This is the rear half of a toy robot's right shoulder cap. It carries the arm and turns with it. Datum: the shoulder axis, measured outwards from the cap's face next to the trunk; the seam with the front half contains that axis.

- A hub 10 mm across enters along the axis. Its 14 × 14 mm flange lies from 2 to 3.4 mm and must turn the cap, with up to 40 mN·m.
- The arm's drum pivots on a fore-and-aft axis at 13 mm: 16 mm across, 6.4 thick, centred on the seam, bore 6.7. Its 8 mm wide stem swings from 3° to 73° outwards from square to the shoulder axis.
- An O-ring, 7 × 1.5 mm, lies behind the drum on a face 2.2 mm from the seam. Squeeze it by 20% to brake the arm.

The trunk's round seat is 28 mm across, is centred 2 mm below the shoulder axis and ends 0.3 mm short of the datum. Silver, indoor use, 200,000 a year.

Two jobs decide the inside: gripping the hub's flange and braking the arm's drum. The piece is ABS, injection moulded with a 1.5 mm wall and sprayed silver.

A thick rib near the trunk face has a slot 1.7 mm long and 14.25 mm wide for half the square flange, so torque passes on flats and not through a screw. At 13 mm a 6.4 mm spigot enters the drum's bore. The cheek round it stands 3.4 mm from the seam. With the ring's seat at 2.2 mm that leaves 1.2 mm for a 1.5 mm cord, which is the 20% squeeze.

One 2 mm screw runs through the middle of the spigot into the front half, so it clamps right at the brake. Its head sits in a 4.4 mm well at the rear. A fan-shaped slot, 5 mm deep from the seam, lets the stem swing its 70°. The raised bead, 0.8 mm proud, is styling.

CAD program (CadQuery, mm):

```python
"""Right cap back.

X runs outwards along the shoulder axis from the face next to the trunk, Z forwards from the seam.
The left cap is drawn, with Y up, and mirrored at the end: in the finished part Y points down.
"""

from math import cos, hypot, pi, radians, sin, tan
import cadquery as cq

THIN = 1.5
DRAFT, RIB_DRAFT, LEAST, LEAN = 1.2, 0.7, 0.6, 2  # degrees on outer walls, on ribs and bosses, in seats, and of a sculpted skin at its seam
PLAY = 0.2
CLEAR = 2.2
WELL = 4.4
WELL_FLOOR = 2.4
FAR = 40  # beyond every skin
SHOULDER_TILT = 17
CAP = [(0, -13, 12.4, 13.2, 2.2), (2.5, -13.6, 13.7, 14.3, 2.3), (10, -14, 14.6, 15.4, 2.4), (16.5, -13, 14.2, 15.1, 2.4), (21, -9.8, 13.5, 13.8, 2.4), (23.5, -5.6, 10.2, 11, 2.4), (24.6, -2, 6, 7.6, 2.3)]
CAP_BEAD = [(4.8, 8), (5, 30), (5.4, 55), (5.8, 80), (6.2, 100), (7.6, 115), (11.5, 120), (15.6, 118), (18.6, 105), (19.6, 80), (19.8, 55), (19.8, 30), (19.8, 8)]  # along the axis, degrees from the top
BEAD_R, BEAD_PROUD = 1.7, 0.8
SPREAD_AT, ARM_OUT, SPREAD, CAP_SLOT = 13, 20, 70, 5
STEM_R = 8
STEM_W = 8
STEM_T = 6.4
PIVOT = 6.4
HUB_D = 10
HUB_KEY = 14
HUB_FLANGE = (2, 3.4)


def slope(angle):
    return tan(radians(angle))


def turned(points, angle, about=(0, 0)):
    c, s = cos(radians(angle)), sin(radians(angle))
    return [(about[0] + x * c - y * s, about[1] + x * s + y * c) for x, y in points]


def post(at, z0, z1, d, draft=RIB_DRAFT):
    """A round post of diameter d at z0; it narrows towards z1 by draft, or widens if that is negative."""
    base, way, high = cq.Vector(at[0], at[1], z0), cq.Vector(0, 0, 1 if z1 > z0 else -1), abs(z1 - z0)
    if not draft:
        return cq.Solid.makeCylinder(d / 2, high, base, way)
    return cq.Solid.makeCone(d / 2, d / 2 - high * slope(draft), high, base, way)


def running(steps):
    """The running total of the steps, from 0."""
    totals = [0]
    for step in steps:
        totals.append(totals[-1] + step)
    return totals


def last_below(values, v):
    """The index of the last of the rising values that is not above v."""
    return sum(value <= v for value in values) - 1


def faired(rows, count=160):
    """Many rows on curves that pass through the given ones without overshoot."""
    steps = [hypot(b[0] - a[0], max(abs(v - u) for u, v in zip(a[1:4], b[1:4]))) for a, b in zip(rows, rows[1:])]
    rates = [[(v - u) / h for u, v in zip(a, b)] for a, b, h in zip(rows, rows[1:], steps)]
    slopes = [rates[0], *([2 * p * q / (p + q) if p * q > 0 else 0 for p, q in zip(a, b)] for a, b in zip(rates, rates[1:])), rates[-1]]
    run, out = running(steps), []
    for i in range(count + 1):
        s = run[-1] * i / count
        k = min(last_below(run, s), len(steps) - 1)
        t, h = (s - run[k]) / steps[k], steps[k]
        out.append([(1 + 2 * t) * (1 - t) ** 2 * a + t * (1 - t) ** 2 * h * p + t * t * (3 - 2 * t) * b + t * t * (t - 1) * h * q for a, b, p, q in zip(rows[k], rows[k + 1], slopes[k], slopes[k + 1])])
    return out


def stations(rows, inset, count):
    """Evenly spaced sections of the surface that lies inset below the skin."""
    fine = faired(rows)
    places = [r[0] for r in fine]

    def row_at(v):
        k = min(max(last_below(places, v), 0), len(fine) - 2)
        t = min(max((v - places[k]) / (places[k + 1] - places[k]), 0), 1)
        return [a + (b - a) * t for a, b in zip(fine[k], fine[k + 1])]

    def sunk(v):
        ball = [(row_at(v + inset * sin(t * pi / 40)), inset * cos(t * pi / 40)) for t in range(-20, 21)]
        return [v, *(s * min(s * r[i] - rise for r, rise in ball) for i, s in ((1, -1), (2, 1), (3, 1))), row_at(v)[4]]

    first, last = places[0] + inset, places[-1] - inset
    sections = [sunk(first + (last - first) * k / 200) for k in range(201)]
    fine_in = [r for r in sections if min(r[2] - r[1], 2 * r[3]) > 1.5]
    run = running(hypot(b[0] - a[0], max(abs(v - u) for u, v in zip(a[1:4], b[1:4]))) for a, b in zip(fine_in, fine_in[1:]))
    out = []
    for i in range(count):
        s = run[-1] * i / (count - 1)
        k = min(last_below(run, s), len(run) - 2)
        out.append(sunk(fine_in[k][0] + (fine_in[k + 1][0] - fine_in[k][0]) * (s - run[k]) / (run[k + 1] - run[k])))
    return out


def arch(poles):
    """The cubic B-spline with nine poles and even knots, drawn through its points at the knots."""
    p = [cq.Vector(*pole) for pole in poles]
    points = [
        p[0],
        p[1] * (1 / 4) + p[2] * (7 / 12) + p[3] * (1 / 6),
        *((a + b * 4 + c) * (1 / 6) for a, b, c in zip(p[2:5], p[3:6], p[4:7])),
        p[5] * (1 / 6) + p[6] * (7 / 12) + p[7] * (1 / 4),
        p[8],
    ]
    ends = [(p[1] - p[0]) * 3, (p[8] - p[7]) * 3]
    return cq.Edge.makeSpline(points, tangents=ends, parameters=[float(k) for k in range(7)], scale=False)


def hull(rows, inset=0, count=14):
    """A sculpted half lofted through rows (place, from, to, height below the seam, fullness).
    With inset it is the surface that far under the skin, and reaches a little past the seam."""
    wires, past = [], 0.3 if inset else 0
    for k, (v, u0, u1, high, full) in enumerate(stations(rows, inset, count)):
        boxy, tilt = (2 ** (-1 / full) - 0.707) / 0.184, slope(DRAFT) * (1 - 2 * k / (count - 1))
        quarter = [(1, 0), (1, 0.19 + 0.25 * boxy), (0.85 + 0.14 * boxy, 0.6 + 0.33 * boxy), (0.42 + 0.18 * boxy, 0.97 + 0.03 * min(2 * boxy, 1))]
        poles = []
        for a, b in [(-a, b) for a, b in quarter] + [(0, 1)] + quarter[::-1]:
            z = b * high or -past
            poles.append((v + z * tilt, (u0 + u1) / 2 + a * ((u1 - u0) / 2 - z * slope(LEAN)), -z))
        seam = cq.Edge.makeLine(cq.Vector(*poles[-1]), cq.Vector(*poles[0]))
        wires.append(cq.Wire.assembleEdges([arch(poles), seam]))
    return cq.Solid.makeLoft(wires)


def fan(half, reach, angle):
    """The room that a bar hanging down from the origin sweeps as it turns by angle."""
    return [(-half, 0), (-half, -reach), *turned([(0, -1.5 * reach)], angle / 2), *turned([(half, -reach), (half, 0)], angle)]


def cap_bead(skin):
    """The raised U that frames the shoulder's shield."""
    spots = []
    for x, angle in CAP_BEAD:
        start, way = cq.Vector(x, 0, 0), cq.Vector(0, cos(radians(angle)), -sin(radians(angle)))
        ray = cq.Edge.makeLine(start + way, start + way * FAR)
        hit = min(ray.intersect(skin).Vertices(), key=lambda v: v.Z)
        spot = cq.Vector(hit.X, hit.Y, hit.Z)
        face = min(skin.Faces(), key=lambda f: f.distance(hit))
        spots.append(spot - face.normalAt(spot) * (BEAD_R - BEAD_PROUD))
    rise = cq.Vector(0, 0.3, 3)
    path = cq.Edge.makeSpline([spots[0] + rise, *spots, spots[-1] + rise])
    section = cq.Wire.makeCircle(BEAD_R, path.positionAt(0), path.tangentAt(0))
    bead = cq.Solid.sweep(section, [], cq.Wire.assembleEdges([path]))
    below = cq.Workplane("XY", origin=(0, 0, -FAR)).box(60, 60, FAR, centered=(True, True, False))
    return cq.Workplane(obj=bead).intersect(below)


pivot, (u0, u1), cheek = (SPREAD_AT, 0), HUB_FLANGE, STEM_T / 2 + PLAY

# the hub's rib is thicker at its root
spread = 2 * FAR * slope(RIB_DRAFT)
hub_rib = (
    cq.Workplane("XY", origin=(2, 0, 0))
    .rect(5.6, HUB_KEY + 3)
    .workplane(offset=-FAR)
    .rect(5.6 + spread, HUB_KEY + 3 + spread)
    .loft(ruled=True)
)
hub_seat = (
    cq.Workplane("XY", origin=((u0 + u1) / 2, 0, 1))
    .rect(u1 - u0 + 0.3, HUB_KEY + 0.25)
    .extrude(-16, taper=LEAST)
)

room = (
    cq.Workplane(obj=hull(CAP, THIN))
    .cut(hub_rib.cut(hub_seat))
    .cut(cq.Workplane(obj=post(pivot, -cheek, -FAR, PIVOT + 3.2, -RIB_DRAFT)))
)

arm_slot = (
    cq.Workplane("XY", origin=(0, 0, 0.3))
    .polyline(turned(fan(STEM_W / 2 + 0.1, 20, SPREAD), ARM_OUT - SHOULDER_TILT, pivot))
    .close()
    .extrude(-(CAP_SLOT + 0.3), taper=DRAFT)
    .cut(cq.Workplane(obj=post(pivot, -9, 9, 2 * STEM_R, 0)))
)
hub_bore = cq.Workplane("YZ", origin=(-1, 0, 0)).circle((HUB_D + 0.05) / 2).extrude(u0 + 1)

skin = hull(CAP)
shell = (
    cq.Workplane(obj=skin)
    .union(cap_bead(skin))
    .cut(room)
    .cut(arm_slot)
    .cut(hub_bore)
    .union(cq.Workplane(obj=post(pivot, -cheek, 0, PIVOT, LEAST)))
    .cut(cq.Workplane(obj=post(pivot, -WELL_FLOOR, -FAR, WELL, -RIB_DRAFT)))
    .cut(cq.Workplane(obj=post(pivot, 1, -(WELL_FLOOR + 1), CLEAR, 0)))
)

result = shell.mirror("XZ")
```
